Users lift this cover off a tank of oil at up to 120 °C many times a day, often with oily fingers, and put it back without looking. It rests on the tank's rim, a ring 72 to 76 mm across, whose top is the datum. A neck 92 mm across surrounds the rim and ends 0.5 mm lower. The tank's carrying handle swings over the cover while it is in place: its grip sweeps a sphere of 55 mm radius, centred on the axis 22.5 mm below the datum. Folded down, the handle reaches up to 19.5 mm below the datum. A pump draws up to 5 ml at a time from the tank, which must not come under vacuum. It is seen from above, so it should look well. 200 a year.

A plain cap with no thread or latch is quickest to use. I turn it from natural PEEK in two chuckings, with a fine last cut that leaves an even beige surface and wipes clean.

In aluminium it would get too hot for bare fingers. With the oil at 120 °C, the rim's thin steel wall brings up roughly 0.13 W/K and the air over the oil 0.04, while lid and neck shed about 0.22 W/K to a room at 25 °C. A metal lid then settles near (0.17 × 120 + 0.22 × 25) / 0.39 = 66 °C. Bare metal held for 10 s burns from about 55 °C, so it would be some 11 °C over. Plastic can be held that long up to about 70 °C. PEEK also conducts poorly, so the edge that fingers hold gets no hotter than the metal would, and it stands the hot oil.

The skirt hangs 9.5 mm down over the neck, far enough to centre the lid and well clear of the folded handle. Its bore is 92.6 mm, so 0.3 mm of play all round lets it drop on easily. The top is 2.5 mm thick and the outside 99 mm across.

The handle settles the outer edge. A sharp corner would lie 55.5 mm from the centre of its swing and foul the grip. A 4 mm radius brings the lid within 54.1 mm, or 54.2 mm once the PEEK has grown in the heat, and is pleasant to hold. A 2 mm hole in the middle lets air in as the pump draws.

The model, in CadQuery:

```python
"""Lid, of PEEK, which bare fingers can hold when it is hot. z points up from the skirt's lower edge; the brief's datum, the top of the tank's rim, is at z = 9.5."""

import cadquery as cq

HEIGHT = 520
NECK_D, LID_D, LID_H, LID_ROUND = 92, 99, 12, 4
LID_Z = HEIGHT - LID_H
RIM_TOP = HEIGHT - 2.5
LID_BORE, LID_ROOF, LID_VENT = NECK_D + 0.6, RIM_TOP - LID_Z, 2  # a cap that rests on the tank's rim

outside = (
    cq.Workplane("XY")
    .circle(LID_D / 2)
    .extrude(LID_H)
    .faces(">Z").edges().fillet(LID_ROUND)
    .faces("<Z").edges().chamfer(0.6)
)
inside = (
    cq.Workplane("XY")
    .circle(LID_BORE / 2)
    .extrude(LID_ROOF)
)

result = (
    outside.cut(inside)
    .faces("<Z").edges(cq.selectors.RadiusNthSelector(0)).chamfer(0.4)
    .faces(">Z").workplane(origin=(0, 0, LID_H)).hole(LID_VENT)
)
```
